First link of a robotic thumb, 21 mm from pin to pin, 100 a year. Datum: the root pin, z to the tip, y to the back.

At the root it fits a fork with a slot 8.5 mm wide and turns 81° on a 2.5 mm steel pin. The fork's land for the straight stop is at z 4.6. At the far end it carries the next link, whose tongue is 8.1 mm wide and rounded to 4.3 mm, on a like pin pressed into this part. That hinge turns 86°.

A return spring sits round the root pin: coil 6 mm outside and 4.7 long, wire 0.5, legs 9 mm. One leg pushes on this link. The next hinge's spring sends a 7.5 mm leg back into it.

A 0.5 mm tendon passes 4.8 mm in front of both pins with up to 28 N. The thumb is 13.5 mm wide and reaches from y −7 to 6. It is handled by children, so no sharp edges.

A tongue at one end, a fork at the other and a tendon's way between them have to fit into 21 mm. Resin printing forms all of it in one piece, tunnel included, with a smooth skin.

The tongue is 8.1 mm wide, for 0.2 mm of play a side. It holds the spring in a pocket 6.4 mm across, and its pin hole is drilled to 2.7 mm so that it turns freely. The fork has 2.5 mm cheeks reamed to 2.49, which grip the next pin. A bridge joins them behind and stops that hinge straight; 43° bevels stop it closed.

The middle is hollow, 9 mm wide. The springs' legs reach into it from both ends, and resin drains the same way. Side walls of 2.25 mm remain.

The tendon's tunnel is 1.2 mm square and ends at both hinges in lips of 1.5 mm radius, so the tendon never bends over an edge. The pad's corners are rounded to 3.5 mm. The outer edges of the root's shoulder and of the fork, and the two long edges of the tongue's back, are rounded to 0.3 mm. A child's finger reaches them when the thumb bends, and without a radius, most of them square, they would miss the need for no sharp edges. The front of each cheek is one curve of 5.8 mm radius, so that the round follows it unbroken; 2.6 mm of wall remain round the pin.

The two front edges of the tongue and the front edges of the cheeks along the slot are still drawn square. When the thumb is straight they lie open between the bevels, where a child's fingertip reaches them, so there the part as drawn still misses the need for no sharp edges. They too must be rounded to 0.3 mm before it is made.

The part in FreeCAD (millimetres):

```python
"""Thumb segment."""

from math import acos, cos, pi, radians, sin, tan
import FreeCAD as App
import Part
from FreeCAD import Vector

PLAY = 0.2
FINGER_W = 13.5
PAD_R = 3.5
BACK_R = 2.5
EDGE_R = 0.3  # on the outer edges that lie open when a hinge bends
PAD, BACK = 7, 6  # from the pin to the palm side and to the back
THUMB_L = 21
FORK_W, TONGUE_W, FORK_DEPTH = 8.5, 8.1, 4.7
HINGE_R, SHOULDER, BEVEL_ANGLE, BEVEL_BLEND = 4.3, 4.6, 43, 1.2
BEVEL = tan(radians(BEVEL_ANGLE))
CHEEK_R = HINGE_R + 1.5  # the front of the fork's cheeks, in one curve from the stop land down
BRIDGE_Y = HINGE_R + PLAY  # a bridge behind the tongue joins the cheeks, and stops the hinge straight
CORE_W, CORE_Y, CORE_Z, CORE_R = 9, (-2.8, 4.6), 6.6, 1.5  # the hollow of a segment, and how far from each pin it ends
PIN_TIGHT_D = 2.49
PIN_FREE_D = 2.7
TENDON_D, TUNNEL_W, TENDON_Y = 0.5, 1.2, -4.8
TUNNEL_Y = TENDON_Y + (TUNNEL_W - TENDON_D) / 2  # the tendon lies on its tunnel's palm-side wall
LIP_R, LIP_Z = 3 * TENDON_D, 6.4  # that wall ends in a round lip, which begins so far from the pin
COIL_D, COIL_GAP = 6, 0.02  # outside, and between turns
KNUCKLE_SPRING = (0.5, 9, 95, 9)  # wire, turns, preload in degrees, leg; 6.3 N mm straight, 12 closed; a level finger weighs 3.6 N mm on its knuckle
LEG_SEAT_Y, LEG_WAY_Y, LEG_WAY_X, LEG_WAY_L = COIL_D / 2, -0.5, (-3.5, 0.5), KNUCKLE_SPRING[3] + 0.5  # both legs bear on flat walls, toward the back


def rounded_face(corners):
    """A flat face from its corners, each a point and the radius that rounds it."""
    points = [point for point, _ in corners]
    runs = []
    for i, (point, radius) in enumerate(corners):
        if radius == 0:
            runs.append((point, None, point))
            continue
        back = (points[i - 1] - point).normalize()
        ahead = (points[(i + 1) % len(points)] - point).normalize()
        half = back.getAngle(ahead) / 2
        middle = (back + ahead).normalize()
        reach = radius / tan(half)
        runs.append((point + back * reach, point + middle * (radius / sin(half) - radius), point + ahead * reach))
    edges = []
    for i, (start, middle, end) in enumerate(runs):
        if middle is not None:
            edges.append(Part.Arc(start, middle, end).toShape())
        edges.append(Part.LineSegment(end, runs[(i + 1) % len(runs)][0]).toShape())
    return Part.Face(Part.Wire(edges))


def lip():
    """What is taken from the end of a tunnel's wall to round it; the wall lies at -y and ends toward +z."""
    x = -TUNNEL_W / 2
    top = LIP_R + 0.3
    start, end = Vector(x, -LIP_R, LIP_R), Vector(x, 0, 0)
    middle = Vector(x, -LIP_R + LIP_R * cos(pi / 4), LIP_R * sin(pi / 4))
    walls = Part.makePolygon([end, Vector(x, TUNNEL_W, 0), Vector(x, TUNNEL_W, top), Vector(x, -LIP_R, top), start])
    flare = Part.Face(Part.Wire([Part.Arc(start, middle, end).toShape()] + walls.Edges))
    return flare.extrude(Vector(TUNNEL_W, 0, 0))


def fork_relief():
    """What is taken from a segment's far end, about the next pin: slot, tendon lip and holes."""
    # the slot, with a lead-in
    half = [(FORK_W / 2, -FORK_DEPTH), (FORK_W / 2, SHOULDER - 0.3), (FORK_W / 2 + 0.8, SHOULDER + 0.5)]
    outline = half + [(-x, z) for x, z in reversed(half)]
    points = [Vector(x, -PAD - 2, z) for x, z in outline]
    slot = Part.Face(Part.makePolygon(points + points[:1])).extrude(Vector(0, 2 * (PAD + 2), 0))
    # the bridge stays; its ramp winds the spring's leg up as the tongue goes in
    outline = [(LEG_SEAT_Y, -FORK_DEPTH), (10, -FORK_DEPTH), (10, 10), (BRIDGE_Y, 10), (BRIDGE_Y, -1)]
    points = [Vector(-10, y, z) for y, z in outline]
    bridge = Part.Face(Part.makePolygon(points + points[:1])).extrude(Vector(20, 0, 0))
    pin = Part.makeCylinder(PIN_TIGHT_D / 2, 20, Vector(-10, 0, 0), Vector(1, 0, 0))
    leg_way = Part.makeBox(LEG_WAY_X[1] - LEG_WAY_X[0], LEG_SEAT_Y - LEG_WAY_Y, LEG_WAY_L - FORK_DEPTH,
                           Vector(LEG_WAY_X[0], LEG_WAY_Y, -LEG_WAY_L))
    tendon_lip = lip().translated(Vector(0, TUNNEL_Y - TUNNEL_W / 2, -LIP_Z))
    return slot.cut(bridge).multiFuse([pin, leg_way, tendon_lip]).removeSplitter()


def tongue():
    x = -TONGUE_W / 2
    start, end = Vector(x, -HINGE_R, 0), Vector(x, HINGE_R, 0)
    arc = Part.Arc(start, Vector(x, 0, -HINGE_R), end).toShape()
    rest = Part.makePolygon([end, Vector(x, HINGE_R, SHOULDER), Vector(x, HINGE_R - 2, SHOULDER + 1),
                             Vector(x, 2 - HINGE_R, SHOULDER + 1), Vector(x, -HINGE_R + 0.6, SHOULDER), start])
    part = Part.Face(Part.Wire([arc] + rest.Edges)).extrude(Vector(TONGUE_W, 0, 0))
    # rounds the two long edges of the back
    section = rounded_face([
        (Vector(-TONGUE_W / 2, HINGE_R - 20, -10), 0),
        (Vector(TONGUE_W / 2, HINGE_R - 20, -10), 0),
        (Vector(TONGUE_W / 2, HINGE_R, -10), EDGE_R),
        (Vector(-TONGUE_W / 2, HINGE_R, -10), EDGE_R)])
    return part.common(section.extrude(Vector(0, 0, 20)))


def coil_of(spring):
    """A spring's coil: its radius to the middle of the wire, its pitch and its length."""
    wire, turns, _, _ = spring
    return (COIL_D - wire) / 2, wire + COIL_GAP, turns * (wire + COIL_GAP)


def spring_room(spring):
    """The pin's bore, the coil's pocket, the way of one leg into the hollow, which drains through it, and the slit in which the other swings."""
    pocket, wire, (radius, _, coil) = COIL_D / 2 + PLAY, spring[0], coil_of(spring)
    width = coil + wire + 0.3
    x = -width / 2
    bottom = -HINGE_R - 1

    def rim(angle):
        return Vector(x, pocket * cos(angle), pocket * sin(angle))

    seat, way = acos(LEG_SEAT_Y / pocket), acos(LEG_WAY_Y / pocket)
    mouth = Part.makePolygon([rim(pi), Vector(x, -pocket, bottom), Vector(x, pocket, bottom), rim(0)])
    leg_way = Part.makePolygon([rim(seat), Vector(x, LEG_SEAT_Y, CORE_Z), Vector(x, LEG_WAY_Y, CORE_Z), rim(way)])
    outline = Part.Wire(
        mouth.Edges + [Part.Arc(rim(0), rim(seat / 2), rim(seat)).toShape()]
        + leg_way.Edges + [Part.Arc(rim(way), rim((way + pi) / 2), rim(pi)).toShape()])
    room = Part.Face(outline).extrude(Vector(width, 0, 0))
    slit = Part.makeBox(2 * wire, HINGE_R + 1, HINGE_R, Vector(x, -HINGE_R - 1, wire - radius - HINGE_R))
    bore = Part.makeCylinder(PIN_FREE_D / 2, FINGER_W, Vector(-FINGER_W / 2, 0, 0), Vector(1, 0, 0))
    return room.multiFuse([slit, bore]).removeSplitter()


def finger_section(z):
    return rounded_face([
        (Vector(-FINGER_W / 2, -PAD, z), PAD_R),
        (Vector(FINGER_W / 2, -PAD, z), PAD_R),
        (Vector(FINGER_W / 2, BACK, z), BACK_R),
        (Vector(-FINGER_W / 2, BACK, z), BACK_R)])


length = THUMB_L
spring = KNUCKLE_SPRING

part = finger_section(SHOULDER).extrude(Vector(0, 0, length + 1))

# the bevels on which the hinges close, the root's blended toward the pad, and the fork's cheeks and stop land
reach = PAD + 0.1  # just past the pad, so that the blend meets it at an edge which can be rounded
side = rounded_face([(Vector(-FINGER_W, y, z), r) for y, z, r in (
    (-SHOULDER / BEVEL, SHOULDER, BEVEL_BLEND),
    (-reach, reach * BEVEL, BEVEL_BLEND),
    (-reach, length - reach * BEVEL, 0),
    (-HINGE_R, length - HINGE_R * BEVEL, BEVEL_BLEND),
    (-HINGE_R, length + SHOULDER, CHEEK_R),
    (BACK + 1, length + SHOULDER, 0),
    (BACK + 1, SHOULDER, 0))])
part = part.common(side.extrude(Vector(2 * FINGER_W, 0, 0)))

# from the back edge of each end the round runs on along its whole smooth outline
back_edges = [e for e in part.Edges if e.CenterOfMass.y > BACK - 0.01 and e.BoundBox.XLength > 1]
part = part.makeFillet(EDGE_R, back_edges)
part = part.fuse(tongue())

core = rounded_face([
    (Vector(-CORE_W / 2, CORE_Y[0], CORE_Z), CORE_R),
    (Vector(CORE_W / 2, CORE_Y[0], CORE_Z), CORE_R),
    (Vector(CORE_W / 2, CORE_Y[1], CORE_Z), CORE_R),
    (Vector(-CORE_W / 2, CORE_Y[1], CORE_Z), CORE_R)])
part = part.cut(core.extrude(Vector(0, 0, length - 2 * CORE_Z)))
part = part.cut(spring_room(spring))
part = part.cut(fork_relief().translated(Vector(0, 0, length)))
part = part.cut(Part.makeBox(TUNNEL_W, TUNNEL_W, length - 2 * LIP_Z,
                             Vector(-TUNNEL_W / 2, TUNNEL_Y - TUNNEL_W / 2, LIP_Z)))
root_lip = lip().rotated(Vector(0, 0, 0), Vector(0, 1, 0), 180)
part = part.cut(root_lip.translated(Vector(0, TUNNEL_Y - TUNNEL_W / 2, LIP_Z)))

result = part.removeSplitter()
Part.show(result)
```
